Please design the front knob of a hand planer. The carpenter leans on it with 100 N and turns it, against up to about 1 N m, to set the depth of cut.

Heights are from its foot, which turns on a steel washer 37 mm across. A brass insert, 17 mm across and 16 long with an M12 thread, sits in the middle, flush with the foot. Above the insert an 18 mm washer and a screw head ride on the stem's tip. They reach up to height 24.2, and the screw is driven from above. A separate cap then closes the top. It is 55 mm across, with a skirt 49.9 mm across and 5 deep.

A dial lies around the foot, about 5 mm lower at the middle, with ticks from 21 to 30 mm radius. The user must see them and read the setting against the knob. Hands may be wet or gloved. Yearly need: 12,000.

Phenolic pressed round the brass insert suits this piece: it is hard, and it allows the thick walls that a solid grip wants.

The grip is 64 mm across at its belly, with eight flutes 3 mm deep for gloved fingers. Below it the body draws in to a waist 25.4 mm across, so the eye reaches the ticks under the overhang. That leaves 4.2 mm of phenolic round the insert. Two slides in the mould form the waist. The foot widens again to 37 mm to match its washer, and a 2 mm spot drilled in its sloping top is the index.

The inside is cored from above. The hollow starts 19.6 mm wide at the insert's top, which clears the 18 mm washer, and widens upward so that a screwdriver gets in. At the top, a 55.5 mm recess and a 50 mm bore take the cap.

The model, in FreeCAD:

```python
"""Knob."""

import math
import FreeCAD as App
import Part
from FreeCAD import Vector

STOP_WASHER = (6.4, 18, 1.6)
KNOB_D = 64
KNOB_H = 56
FLUTES = 8
CAP_D = 55
INSERT_D, INSERT_H = 17, 16

Y_AXIS = Vector(0, 1, 0)
Z_AXIS = Vector(0, 0, 1)


def tan(degrees):
    return math.tan(math.radians(degrees))


def at(point):
    """The point (r, z) in the XZ plane."""
    return Vector(point[0], 0, point[1])


def turned(*points):
    """A solid of revolution about z through points (r, z)."""
    wire = Part.makePolygon([at(p) for p in points + points[:1]])
    return Part.Face(wire).revolve(Vector(0, 0, 0), Z_AXIS, 360)


def arc(start, middle, end):
    return Part.Arc(at(start), at(middle), at(end)).toShape()


def arc_middle(start, end, tangent):
    """The middle point of the arc that leaves start along tangent and ends at end."""
    dx, dy = end[0] - start[0], end[1] - start[1]
    tx, ty = tangent
    k = math.tan(math.atan2(tx * dy - ty * dx, tx * dx + ty * dy) / 2) / 2
    return ((start[0] + end[0]) / 2 + k * dy, (start[1] + end[1]) / 2 - k * dx)


KNOB_BELLY, KNOB_CHIN, KNOB_WAIST, CAP_SEAT, CAP_BORE = 37, 30, 6, KNOB_H - 5, 50


def knob_outside():
    rim, shoulder = (28.5, KNOB_H - 3), (30.5, KNOB_H - 5.5)
    belly, chin = (KNOB_D / 2, KNOB_BELLY), (27, KNOB_CHIN)
    points = [chin, (20, KNOB_CHIN), (17.5, KNOB_CHIN - 2), (16.5, 20), (12.7, KNOB_WAIST), (18.5, 1.5), (18.5, 0), (0, 0), (0, KNOB_H - 3), rim]
    wire = Part.Wire(
        Part.makePolygon([at(p) for p in points]).Edges
        + [
            arc(rim, arc_middle(rim, shoulder, (11, -3)), shoulder),
            arc(shoulder, (31.5, KNOB_BELLY + 8), belly),
            arc(belly, arc_middle(belly, chin, (0, -1)), chin),
        ]
    )
    knob = Part.Face(wire).revolve(Vector(0, 0, 0), Z_AXIS, 360)
    # cored from above, under the cap
    core = turned(
        (0, INSERT_H),
        (STOP_WASHER[1] / 2 + 0.8, INSERT_H),
        (13, KNOB_BELLY + 0.5),
        (22, KNOB_BELLY + 1.5),
        (CAP_BORE / 2 - 0.5, CAP_SEAT - 7),
        (CAP_BORE / 2 - 7 * tan(1), CAP_SEAT - 7),
        (CAP_BORE / 2, CAP_SEAT),
        ((CAP_D + 0.5) / 2 - 2 * tan(1), CAP_SEAT),
        ((CAP_D + 0.5) / 2, KNOB_H - 3),
        (0, KNOB_H - 3),
    )
    return knob.cut(core)


def knob_pressing():
    knob = knob_outside()
    flute = Part.makeCylinder(20 / 2, 35, Vector(0, 0, -15))
    flute.Placement = App.Placement(Vector(KNOB_D / 2 + 7, 0, KNOB_BELLY), App.Rotation(Y_AXIS, 9))
    for i in range(FLUTES):
        knob = knob.cut(flute.rotated(Vector(0, 0, 0), Z_AXIS, i * 360 / FLUTES))
    return knob.cut(Part.makeCylinder(INSERT_D / 2, INSERT_H))


INDEX_SIZE = (2, 0.6)

index = Part.makeCylinder(INDEX_SIZE[0] / 2, 1 + INDEX_SIZE[1], Vector(0, 0, -INDEX_SIZE[1]))
index.Placement = App.Placement(Vector(15.6, 0, 3.75), App.Rotation(Y_AXIS, 38))

result = knob_pressing().cut(index)
Part.show(result)
```
